- Ends the tilt of a vacuum glass lifter when the pane lies flat. One stop works on each side of the yoke.
- Datum: the tilt pin's axis, in the yoke's own upright position. "Out" is away from the glass.
- Yoke: a steel bar 45 mm wide, reaching from 38 mm inward to 22 mm out of the pin. The stop belongs on its side face.
- Opposing part: an 8 mm cheek plate, 2.5 mm clear of that side face. At the end of travel its straight lower edge passes 25 mm from the pin and falls outward at 41°. Round the pin the cheek has a 25 mm radius, which must turn freely.
- Load: up to 400 N m of surplus hand force, shared by the two stops.
- Outdoor use.
- 400 pieces a year.

The cheek arrives with a straight edge, so the stop meets it with a straight slope. Face contact spreads the load, where a pin or screw head would dent the edge.

Each stop is laser cut from 10 mm S355 and welded to the yoke's side. From there it covers 7.5 mm of the cheek's 8 mm thickness. The weld, a 4 mm fillet, runs along the top, the inner end and the bottom, and ends 5 mm short of the slope. A bead at the slope's foot would stand in the 2.5 mm gap beside the cheek and hold its edge off. Yoke and stops are zinc plated after welding, for use outdoors.

The outline is 42 × 28 mm, with its top 28 mm below the pin. One corner is cut away along the cheek's line, at 41°. This slope is about 32 mm long. Its upper end is 28.6 mm from the pin, so the cheek's 25 mm radius turns past it.

The contact's middle is 30 mm from the foot of the perpendicular from the pin. So 400 N m gives 13.3 kN, or 6.7 kN a stop, and the pressure is about 28 MPa. The three square corners are rounded to 2 mm.

The model, in FreeCAD:

```python
"""Flat stop, drawn from the side: x runs out, y runs up, and the tilt pin's axis stands at TILT, not at the origin. The cheek's lower edge lands on the slope when the frame lies flat. No latch holds it there: let go, a rated pane settles near 70 degrees."""

import math
import FreeCAD as App
import Part
from FreeCAD import Vector

TILT = (128, 48)
LUG_T, LUG_OUT, LUG_UP = 10, (104, 146), (-8, 20)
BAR_FRONT = 250
KNEE_UP = 150
CHEEK_R = 25


def polar(centre, radius, angle):
    return centre[0] + radius * math.cos(math.radians(angle)), centre[1] + radius * math.sin(math.radians(angle))


def tangent_angle(centre, point, reach, side):
    """Direction from centre of the normal to a line that runs through point and passes centre at the distance reach."""
    return math.degrees(math.atan2(point[1] - centre[1], point[0] - centre[0]) + side * math.acos(reach / math.dist(centre, point)))


CHEEK_FRONT_NORMAL = tangent_angle(TILT, (BAR_FRONT, KNEE_UP), CHEEK_R, -1)

normal = CHEEK_FRONT_NORMAL - 90
touch, slope = polar(TILT, CHEEK_R, normal), math.tan(math.radians(normal + 90))
outline = [
    Vector(LUG_OUT[0], LUG_UP[0], 0),
    Vector(LUG_OUT[1], LUG_UP[0], 0),
    Vector(LUG_OUT[1], touch[1] + slope * (LUG_OUT[1] - touch[0]), 0),
    Vector(touch[0] + (LUG_UP[1] - touch[1]) / slope, LUG_UP[1], 0),
    Vector(LUG_OUT[0], LUG_UP[1], 0),
]
lug = Part.Face(Part.makePolygon(outline + outline[:1])).extrude(Vector(0, 0, LUG_T))

# Round the three square corners; the two ends of the slope stay sharp
square_corners = [Vector(x, y, LUG_T / 2) for x in LUG_OUT for y in LUG_UP]
lug = lug.makeFillet(2, [e for e in lug.Edges if any(e.CenterOfMass.distanceToPoint(c) < 0.01 for c in square_corners)])

result = lug
Part.show(result)
```
